- Joins an installer's bare cable to the end of a copper bar, at 341 A.
- Conductors: compacted, 95 to 240 mm², 11 to 18.5 mm thick. They run along the bar, and are clamped from the rear with a hexagon key.
- Bar: 30 wide, 10 thick, with 11 mm holes 15 and 45 from its end. M10 bolts through them stand 12.5 out of the bar's rear face.
- Neighbouring bars are at 60 centres; keep at least 8 between live parts.
- A plastic cover lies 60 behind the bar's rear face. Nothing may touch it, with any conductor clamped.
- Indoors, 0 to 40 °C. 2,000 a year.

A block with a bore takes every conductor size without a lug. I saw it from 50 x 30 mm brass bar, 64 mm long, then drill, tap and tin it. Free-cutting brass suits the large threads.

- The bore is 22 mm with 1 mm lead-ins, so an 18.5 mm conductor enters easily. It leaves 4 mm side walls.
- Below the bore are 16 mm of brass. The bolts enter 12.5 mm and so never touch the conductor.
- Two M20 set screws, 30 mm apart, press on the cable. They nearly fill the bore's width, so strands can't escape beside them. Above the bore they have 12 mm of thread.
- With M20 x 25 screws, the thickest conductor puts their tops at 16 + 18.5 + 25 = 59.5 mm. That clears the cover by only 0.5 mm, which fixes the block's proportions.

The 30 mm width matches the bar and leaves 30 mm to the next terminal.

The model, in OpenSCAD:

```openscad
// Screw terminal.

$fn = 96;

BAR_W = 30;
BAR_NEXT = 30;
// screw terminal for a load cable of 95 to 240 mm2
TUNNEL = [BAR_W, 64, 50];
TUNNEL_BORE = 22;
TUNNEL_LEAD = 1;
TUNNEL_Z = 27;
TUNNEL_BOLT = 10;
TUNNEL_SCREW = [20, 25];  // it fills the bore, and keeps 12 of thread on the thinnest cable
TUNNEL_HOLES = [for (s = [-1, 1]) [0, s * BAR_NEXT / 2]];
eps = 0.01;

// Bore along y, with a chamfer at both mouths.
module bore() {
    r = TUNNEL_BORE / 2;
    end = TUNNEL[1] / 2;
    translate([0, 0, TUNNEL_Z])
        rotate([90, 0, 0])
            rotate_extrude()
                polygon([
                    [0, -end - eps],
                    [r + TUNNEL_LEAD + eps, -end - eps],
                    [r, -end + TUNNEL_LEAD],
                    [r, end - TUNNEL_LEAD],
                    [r + TUNNEL_LEAD + eps, end + eps],
                    [0, end + eps]
                ]);
}

// Two bolts M10 hold it on a bar's end; two set screws press the bare conductor into its bore.
module screw_terminal() {
    difference() {
        translate([-TUNNEL[0] / 2, -TUNNEL[1] / 2, 0])
            cube(TUNNEL);
        bore();
        for (p = TUNNEL_HOLES) translate(p) {
            translate([0, 0, -eps])
                cylinder(d = TUNNEL_BOLT, h = TUNNEL_Z + eps);
            translate([0, 0, TUNNEL_Z])
                cylinder(d = TUNNEL_SCREW[0], h = TUNNEL[2] - TUNNEL_Z + eps);
        }
    }
}

screw_terminal();
```
